This is the left side of one link in a crawler's chain; 5,760 a year are needed, and a mirrored part forms the right side. The datum is the chain's middle plane and the line through its joints, which are 135 mm apart. At one joint the part grips a 36 mm bush that ends 40.4 mm from the middle plane. At the other it grips a 22 mm pin, outside the next link, with room for a 35 mm seal against that link's bush.

A track shoe seats 36 mm to one side of the joint line, on two M12 bolts with 19 × 18 mm nuts. Rollers run 44 mm to the other side. The sprocket and idler need 20 mm free from the middle plane, and the roller flanges begin at 61 mm. The pull is 20 kN, and 31 kN in a shock, in grit.

An offset shape lets every link be the same: a narrow end on the bush, and a wide end that laps outside the next narrow one. The body lies between 23 and 58 mm from the middle plane, 3 mm clear of wheels and roller flanges, and 1.5 mm separates neighbouring links.

At this number forging dies pay. 23MnB4 is forged with 6° draft and hardened. Stock is left on the rail and shoe faces, which are finished to 44 and 36 mm.

The eye round the bush is the thinnest place. Its wall is about 10 × 16 mm toward the shoe and 26 × 16 mm toward the rail. The thin one lies nearer the joint line and takes 18 of the 31 kN, at about 110 MPa. The offset bends the link too: the grips on bush and pin are centred 31 and 51 mm from the middle plane, and 31 kN × 20 mm, shared by both ends, puts 310 N m on the eye. Over 36 × 16² / 6 = 1,536 mm³ that is about 200 MPa more. The sum is about 310 MPa. The bush is 0.07 mm larger than its bore and presses on it at about 85 MPa, which in a ring of 36 × 56 mm adds about 200 MPa; hardened 23MnB4 yields at about 900 MPa, which leaves room for the 510 MPa in all. A counterbore 35 mm wide and 4 mm deep holds the seal at the pin.

Two windows, 20 mm wide, take the nuts and keep them from turning. The 16 mm of steel between nut and shoe is what the bolts clamp, with the shoe's own 8 mm. The bolt holes sit at 43 and 38 mm, following the crank.

CAD program (build123d, mm):

```python
"""Link left."""

import functools
import math
from build123d import *

PITCH = 135
PIN_D = 22
BUSH_D = 36
SHOE_FACE, RAIL_FACE = 36, 44  # from the line of the pins
LINK_INNER, LINK_PARTING, LINK_WEB, LINK_OUTER = 23, 40, 52, 58  # from the middle of the chain
LINK_GAP = 0.75  # each half stands back so far from the parting
EYE_R, BOSS_R, LINK_MIDDLE, RAIL_LAP, RAIL_DEPTH, LINK_CRANK = 28, 26, 33, 6, 15, 7
LINK_STOCK, FORGE_DRAFT = 3, 6
WINDOW_W, WINDOW_H, WINDOW_R, NUT_SEAT = 20, 36, 3, 20
SEAL_D = 35
SEAL_DEPTH = 4
SHOE_BOLTS = [(-18, 43), (18, 38)]  # along and across, mirrored on the other link
SHOE_BOLT_HOLE = 12.5
LOW = (Align.CENTER, Align.CENTER, Align.MIN)


def polar(r, angle):
    return r * math.cos(math.radians(angle)), r * math.sin(math.radians(angle))


def link_half(way):
    """The side view of half a link: an eye at one joint, and the middle that both halves share."""
    eye, rail, shoe = way * PITCH / 2, -RAIL_FACE - LINK_STOCK, SHOE_FACE + LINK_STOCK
    upper, lower = polar(EYE_R, 72), polar(EYE_R, -38)
    with BuildSketch() as half:
        with BuildLine():
            Polyline((eye + way * upper[0], upper[1]), (way * LINK_MIDDLE, shoe), (-way * LINK_MIDDLE, shoe), (-way * LINK_MIDDLE, rail),
                     (eye + way * RAIL_LAP, rail), (eye + way * lower[0], lower[1]))
            ThreePointArc((eye + way * lower[0], lower[1]), (eye + way * EYE_R, 0), (eye + way * upper[0], upper[1]))
        make_face()
        fillet([v for v in half.vertices() if abs(v.Y) > SHOE_FACE], 5)
    return half.sketch


@functools.cache
def link_forging():
    """The offset link as it leaves the dies, which close along y. It lies on the -y side of the chain."""
    narrow, wide = Plane.XZ.offset(LINK_PARTING - LINK_GAP), Plane.XZ.offset(LINK_PARTING + LINK_GAP)
    with BuildPart() as link:
        with BuildSketch(narrow):
            add(link_half(1))
        extrude(amount=LINK_PARTING - LINK_GAP - LINK_INNER, dir=(0, 1, 0), taper=FORGE_DRAFT)
        with BuildSketch(narrow):
            add(link_half(1))
            add(link_half(-1), mode=Mode.INTERSECT)
        extrude(amount=2 * LINK_GAP, dir=(0, -1, 0))
        with BuildSketch(wide):
            add(link_half(-1))
        extrude(amount=LINK_OUTER - LINK_PARTING - LINK_GAP, dir=(0, -1, 0), taper=FORGE_DRAFT)
        # The web stands back between the rail, the shoe's seat and the pin's boss
        with BuildSketch(Plane.YZ):
            ledge, flank = RAIL_DEPTH - RAIL_FACE, LINK_OUTER - LINK_WEB
            Polygon((-LINK_OUTER, ledge), (-LINK_WEB, ledge + flank), (-LINK_WEB, NUT_SEAT - flank - 1), (-LINK_OUTER, NUT_SEAT - 1), align=None)
        extrude(amount=PITCH, both=True, mode=Mode.SUBTRACT)
        with BuildSketch(Plane.XZ.offset(LINK_WEB)):
            with Locations((-PITCH / 2, 0)):
                Circle(BOSS_R)
        extrude(amount=LINK_OUTER - LINK_WEB, dir=(0, -1, 0), taper=45)
        # The crank from the wide end to the narrow one
        with BuildSketch():
            Polygon((LINK_CRANK, -LINK_INNER), (-LINK_MIDDLE, -LINK_INNER - LINK_CRANK), (-LINK_MIDDLE, -LINK_INNER), align=None)
            Polygon((-LINK_CRANK, -LINK_OUTER), (LINK_MIDDLE, -LINK_OUTER), (LINK_MIDDLE, -LINK_OUTER + LINK_CRANK), align=None)
        extrude(amount=PITCH, both=True, mode=Mode.SUBTRACT)
    return link.part


@functools.cache
def make_link_left():
    with BuildPart() as link:
        add(link_forging())
        with Locations((0, 0, -RAIL_FACE)):
            Box(2 * PITCH, PITCH, RAIL_FACE + SHOE_FACE, align=LOW, mode=Mode.INTERSECT)
        with BuildSketch(Plane.XZ):
            with Locations((PITCH / 2, 0)):
                Circle(BUSH_D / 2)
            with Locations((-PITCH / 2, 0)):
                Circle(PIN_D / 2)
            with Locations(*[(x, NUT_SEAT - WINDOW_H / 2) for x, _ in SHOE_BOLTS]):
                RectangleRounded(WINDOW_W, WINDOW_H, WINDOW_R)
        extrude(amount=LINK_OUTER, mode=Mode.SUBTRACT)
        with BuildSketch(Plane.XZ.offset(LINK_PARTING + LINK_GAP)):
            with Locations((-PITCH / 2, 0)):
                Circle(SEAL_D / 2)
        extrude(amount=SEAL_DEPTH, mode=Mode.SUBTRACT)
        with Locations(*[(x, -y, NUT_SEAT - 1) for x, y in SHOE_BOLTS]):
            Cylinder(SHOE_BOLT_HOLE / 2, SHOE_FACE, align=LOW, mode=Mode.SUBTRACT)
    return link.part


result = make_link_left()
```
